- Function: turned by one finger, it draws a height gauge's slider up or down for the final setting, to 0.02 mm.
- Datum: its own axis, parallel to the beam.
- Carriage: holds it in a slot 8 mm high. The slot's floor is 6.5 mm from the axis, the carriage's open edge 4 mm from it on the other side, and the two faces 5 mm to either side.
- Stud: runs through it on the axis, M4 × 0.5, and does not turn.
- Load: 15 N along the axis, either way. End play is felt as lost motion, so keep it below 0.1 mm.
- Oily fingers; 3,000 a year.

With a 0.5 mm pitch, a 0.02 mm correction is 14° of turn. At a diameter of 12 mm that is 1.5 mm at the rim, which a finger can judge. The same diameter clears the slot's floor by 0.5 mm and stands 2 mm proud at the open edge and 1 mm at each face, so it can be reached from three sides.

A load of 15 N needs roughly 0.2 × 4 × 15 = 12 N·mm, or 2 N at the rim. A straight knurl of 60 grooves is enough grip.

The width is 7.94 mm, leaving 0.06 mm of end play before plating. That is tighter than turning alone need hold, so both ends are ground after the wheel is turned, knurled and tapped from free-cutting bar. Nickel protects it from damp hands.

CAD program (CadQuery, mm):

```python
"""Thumbwheel."""

import cadquery as cq

M4 = 4
KNOB_EDGE = 0.6
KNURL_TEETH, KNURL_DEPTH = 60, 0.25
SLOT_W = 8
WHEEL_D = 12
WHEEL_W = SLOT_W - 0.06
FEED_D = M4


def drum(d, height, edge):
    """A cylinder up from z = 0 with both edges chamfered."""
    return cq.Workplane("XY").circle(d / 2).extrude(height).faces("|Z").edges().chamfer(edge)


def knurl(d, height):
    """The grooves of a straight knurl, DIN 82 RAA."""
    return (
        cq.Workplane("XY")
        .polarArray(d / 2, 0, 360, KNURL_TEETH)
        .polygon(4, 2 * KNURL_DEPTH)
        .extrude(height)
    )


wheel = (
    drum(WHEEL_D, WHEEL_W, KNOB_EDGE)
    .cut(knurl(WHEEL_D, WHEEL_W))
    .faces(">Z")
    .workplane(origin=(0, 0, 0))
    .hole(FEED_D)
)

result = wheel
```
